A toy dog walks by swinging its legs without lifting its paws, so each paw stands on a roller that must roll forward and refuse to roll back. The roller is carried by a 2 mm steel pin, 12 mm long, that turns freely in the paw. From the pin's axis, the sole lies 4.1 mm below, and the opening in the paw is 12.6 mm long and 6.6 mm wide. A hard pawl, 5.6 mm wide, rests on the roller from above; its edge catches 5.3 mm from the axis, 10° behind the vertical. On smooth floors a paw carries about 2 N, and its drive can push it back with up to 3 N. The dog has four, so 400,000 are made a year.

Grip on a smooth floor and a positive lock are both wanted from one small wheel. Moulded TPU gives the grip, and its tread can be the ratchet itself, which saves a separate toothed wheel.

At 12 mm diameter the roller stands 1.9 mm proud of the sole and clears the opening by 0.3 mm at each end. It is 6 mm wide, again with 0.3 mm on each side.

The tread has 24 teeth, 0.7 mm deep. Each rises gently and then drops square, so the pawl climbs it one way and locks against it the other. A paw can slip back by at most one tooth, pi x 12 / 24 = 1.6 mm, before it holds. A 4° land on each tip keeps the soft edge from being a thin point.

The bore is 1.8 mm, pressed on the 2 mm pin. Pin and roller turn together, so the steel runs in the paw and the soft material never has to act as a bearing. Both mouths of the bore are chamfered for the pin.

The part in CadQuery (millimetres):

```python
"""Paw roller. It rolls forward under the pawl, and locks against it when the paw pushes back."""

import math
import cadquery as cq

LEAD_IN = 0.4
PIN_D = 2.0
SOFT_PRESS = 0.2
ROLLER_D = 12
ROLLER_W = 6
RATCHET_Z, RATCHET_DEEP, RATCHET_LAND = 24, 0.7, 4  # its tread is a ratchet; the land is in degrees
PAWL_TIP = 100


def polar(r, angle):
    return r * math.cos(math.radians(angle)), r * math.sin(math.radians(angle))


tip, root, pitch = ROLLER_D / 2, ROLLER_D / 2 - RATCHET_DEEP, 360 / RATCHET_Z
tooth = (root, 0), (tip, pitch - RATCHET_LAND), (tip, pitch)
roller = (
    cq.Workplane("XY")
    .polyline([polar(r, PAWL_TIP + k * pitch + angle) for k in range(RATCHET_Z) for r, angle in tooth])
    .close()
    .extrude(ROLLER_W / 2, both=True)
    .faces(">Z")
    .workplane(origin=(0, 0, 0))
    .hole(PIN_D - SOFT_PRESS)
    .edges("%CIRCLE")
    .chamfer(LEAD_IN)
)

result = roller
```
